- Ties the lower part of a robot's torso shell to the frame inside. One is used in front, one at the back.
- Datum: the torso's upright axis, heights from the hip plate.
- Frame panel: a flat face 62 mm from the axis, 2 mm aluminium that can take clinched nuts.
- Shell: 2.5 mm formed ABS. Its outside is 82 mm from the axis at a height of 5 and 89 mm at 45; half widths are 126 and 121 mm, with a full oval section. The inside varies from one forming to the next.
- The shell must come off from outside with a key. Small holes in it are allowed.
- Load: 62 N toward the frame, the rib's share of a 200 N blow on a button higher up.
- Room: heights 12 to 48 mm. Above that the back panel has a window for leads, 130 mm wide.
- 200 a year.

About 20 mm lie between the flat panel and the curved shell. The rib fills them with a pad 108 mm wide, 14 mm high and 2 mm thick that follows the shell, and two posts that stand on the panel. A 2 mm web joins the posts. In PA12 powder this prints as one piece.

The pad stays 1.5 mm off the shell. Foam tape fills that gap and takes up the variation of the formed inside, so the shell is not pulled out of shape.

The posts are 13 mm across, 80 mm apart, and hollow. An M4 screw bears on the last 4 mm at the panel, and a 9 mm bore above it passes head and key. With matching holes in the shell, the screws are reached from outside. Under the 62 N each post ring of 69 mm² sees less than 0.5 MPa.

The part in CadQuery (millimetres):

```python
"""Lower rib."""

import math
import cadquery as cq

CLEAR = {2.5: 2.9, 2.9: 3.2, 3: 3.4, 3.5: 3.9, 4: 4.5, 5: 5.5, 6: 6.6, 8: 8.4}  # clearance holes
SHEET = 2
SHELL_WALL = 2.5
PRINT_WALL = 2
DRAFT = 1.5
TORSO = tuple((z, -a, a, b, n) for z, a, b, n in (
    (-29, 123, 66, 3.5), (-19, 125, 72, 3.5), (5, 126, 82, 3.5), (45, 121, 89, 3.7), (105, 112, 94, 4), (165, 110, 98, 4), (225, 111, 104, 4), (285, 111.5, 107.5, 4),
    (330, 111.5, 106, 3.8), (355, 111.5, 103, 3.3), (370, 110, 99, 2.7), (379, 105, 96, 2.3), (384, 96, 92, 2.05), (388, 84, 84, 2), (392, 70, 70, 2)))
FRAME_Y = 60
RIB_X, RIB_Z, RIB_PAD, TAPE_T = 40, (30, 316), (108, 14), 1.5
PACK_Y = 135


def smooth(rows):
    """More rows between the given ones, on curves through them."""
    steps = [math.hypot(b[0] - a[0], max(abs(v - u) for u, v in zip(a[1:4], b[1:4]))) for a, b in zip(rows, rows[1:])]
    rates = [[(v - u) / h for u, v in zip(a, b)] for a, b, h in zip(rows, rows[1:], steps)]
    slopes = [rates[0], *([(p * k + q * h) / (h + k) for p, q in zip(a, b)] for a, b, h, k in zip(rates, rates[1:], steps, steps[1:])), rates[-1]]
    middles = [[(u + v) / 2 + h * (p - q) / 8 for u, v, p, q in zip(a, b, m, n)] for a, b, m, n, h in zip(rows, rows[1:], slopes, slopes[1:], steps)]
    return [row for two in zip(rows, middles) for row in two] + [rows[-1]]


def arch(z, x0, x1, depth, n, count=20):
    """Points along half a section, from x1 on the parting over its depth in y to x0; it leans in by the draft."""
    middle, half, lean = (x0 + x1) / 2, (x1 - x0) / 2, abs(depth) * math.tan(math.radians(DRAFT))
    turns = [k * math.pi / 720 for k in range(721)]
    rise = [math.sin(t) ** (2 / n) if 0 < k < 720 else 0 for k, t in enumerate(turns)]
    fine = [(middle + (half - lean * r) * math.copysign(abs(math.cos(t)) ** (2 / n), math.cos(t)), depth * r, z) for t, r in zip(turns, rise)]
    run = [0]
    for a, b in zip(fine, fine[1:]):
        run.append(run[-1] + math.dist(a, b))
    spots = [(sum(r <= s for r in run) - 1, s) for s in (run[-1] * k / count for k in range(1, count))]
    fine = [cq.Vector(*p) for p in fine]
    return [fine[0], *(fine[i] + (fine[i + 1] - fine[i]) * ((s - run[i]) / (run[i + 1] - run[i])) for i, s in spots), fine[-1]]


def tangents(points):
    chords = [b - a for a, b in zip(points, points[1:])]
    return [chords[0], *(a * (b.Length / a.Length) + b * (a.Length / b.Length) for a, b in zip(chords, chords[1:])), chords[-1]]


def half_body(rows, wall=0.0):
    """One half of a body along z, through rows (z, x0, x1, depth, fullness). With a wall: the room in it (or, if negative, a coat over it), reaching 1 past the parting."""
    grid, side = [arch(*row) for row in smooth(rows)], math.copysign(1, rows[0][3])
    if wall:
        rising = list(zip(*(tangents(column) for column in zip(*grid))))
        grid = [[p - a.cross(b).normalized() * (side * wall) for p, a, b in zip(ring, tangents(ring), up)] for ring, up in zip(grid, rising)]
        grid = [[cq.Vector(p.x, p.y if 0 < k < len(ring) - 1 else -side, p.z if 0 < i < len(grid) - 1 else ring[0].z) for k, p in enumerate(ring)] for i, ring in enumerate(grid)]
    return cq.Solid.makeLoft([
        cq.Wire.assembleEdges([cq.Edge.makeSpline(ring, parameters=list(range(len(ring)))), cq.Edge.makeLine(ring[-1], ring[0])])
        for ring in grid
    ])


ACCESS_D = 9

z = RIB_Z[0]

foot, screws = FRAME_Y + SHEET, [(RIB_X, 0), (-RIB_X, 0)]


def rib_plane(y):
    """A workplane across the rib at that y; negative extrusions go to the back."""
    return cq.Workplane("XZ", origin=(0, y, z))


pad = rib_plane(foot).rect(*RIB_PAD).extrude(foot - PACK_Y)
web = rib_plane(foot).rect(2 * RIB_X, PRINT_WALL).extrude(foot - PACK_Y)
bosses = rib_plane(foot).pushPoints(screws).circle(13 / 2).extrude(foot - PACK_Y)
holes = rib_plane(foot).pushPoints(screws).circle(CLEAR[4] / 2).extrude(-4)
access = rib_plane(foot + 4).pushPoints(screws).circle(ACCESS_D / 2).extrude(-PACK_Y)

result = (
    pad.cut(cq.Workplane(obj=half_body(TORSO, SHELL_WALL + TAPE_T + PRINT_WALL)))
    .union(web)
    .union(bosses)
    .intersect(cq.Workplane(obj=half_body(TORSO, SHELL_WALL + TAPE_T)))
    .cut(holes)
    .cut(access)
)
```
